Rain must not creep under the rim of a drone's removable canopy, whose 1.6 mm wall stands 1.7 mm above a flat deck and follows the deck's edge, from about 1 mm inside it to 0.3 mm over it. The edge has corners, in mm from the hub's centre, at (±29, −204), (±46, −146), (±104, −112), (±150, −36), (±150, 36), (±104, 112), (±46, 146) and (±26, 168), rounded 18, 28, 60, 60, 60, 60, 30 and 16. Four of the screws that hold the legs have their heads on the deck near the edge, 5.7 mm across, at (±117.7, ±65.5). Six 5.6 mm feet hold the canopy at its height, at (144.5, 25.8) and every 60° from there, and six arms cross the edge with as little as 1.5 mm beneath them; 60 seals are needed a year.

The feet fix the gap, so the seal only has to fill it, and a soft closed-cell foam will do that without lifting the rim or soaking water through. I take 2.5 mm sheet. It is squeezed to 1.7 mm under the canopy, about a third, and to 1.5 mm under the arms, so one thickness serves both.

The outside follows the deck's edge, which makes the part easy to lay by eye. The band is 10 mm wide. The canopy's wall then bears on it with its whole thickness nearly all round, and with about 1.3 mm at the corners (±46, ±146), where it stands a little over the edge. There is foam on both sides of each foot. The feet pass through 5.8 mm holes, 0.2 mm over their size, so they reach the deck and don't pinch foam beneath them.

The legs' screws need room too. A plain band would run 0.5 mm under their four heads, which would then clamp on foam. So its inner edge has a notch at each, from a 7 mm circle about the screw; that clears the head by 0.65 mm and leaves 8.8 mm of band.

It is cut flat from sheet as one closed ring. Strip would be thriftier with material, but it would leave a joint for water to find.

The model, in CadQuery:

```python
"""Canopy gasket."""

import math
import cadquery as cq

ARMS = 6
ARM_ANGLES = [360 / ARMS * k for k in range(ARMS)]


def swung(point, angle):
    """A point of the plan, turned about the origin."""
    c, s = math.cos(math.radians(angle)), math.sin(math.radians(angle))
    return (point[0] * c - point[1] * s, point[0] * s + point[1] * c)


def both_sides(half):
    """A whole outline from its +x half."""
    return [*half, *[(-p[0], *p[1:]) for p in half[::-1]]]


LOWER_OUTLINE = both_sides([(29, -204, 18), (46, -146, 28), (104, -112, 60), (150, -36, 60), (150, 36, 60), (104, 112, 60), (46, 146, 30), (26, 168, 16)])
GASKET_T = 2.5
GASKET_W = 10
TRIM_SCREW, TRIM_FOOT_D = (144.5, 25.8), 5.6
LEG_SCREWS, LEG_NOTCH_D = [(117.7, 65.5), (-117.7, 65.5), (-117.7, -65.5), (117.7, -65.5)], 7  # the four with their heads near the edge


def plate(corners, thickness):
    """A plate with corners (x, y, radius)."""
    body = cq.Workplane("XY").polyline([c[:2] for c in corners]).close().extrude(thickness)
    for x, y, r in corners:
        corner = cq.selectors.NearestToPointSelector((x, y, thickness / 2))
        body = body.edges("|Z").edges(corner).fillet(r)
    return body


TRIM_SCREWS = [swung(TRIM_SCREW, a) for a in ARM_ANGLES]

gasket = (
    plate(LOWER_OUTLINE, GASKET_T)
    .faces(">Z").wires().toPending()
    .offset2D(-GASKET_W)
    .cutBlind(-GASKET_T)
)

trim_holes = cq.Workplane("XY").pushPoints(TRIM_SCREWS).circle((TRIM_FOOT_D + 0.2) / 2).extrude(GASKET_T)
# notches in the inner edge, so that the heads clamp on the deck
leg_notches = cq.Workplane("XY").pushPoints(LEG_SCREWS).circle(LEG_NOTCH_D / 2).extrude(GASKET_T)

result = gasket.cut(trim_holes).cut(leg_notches)
```
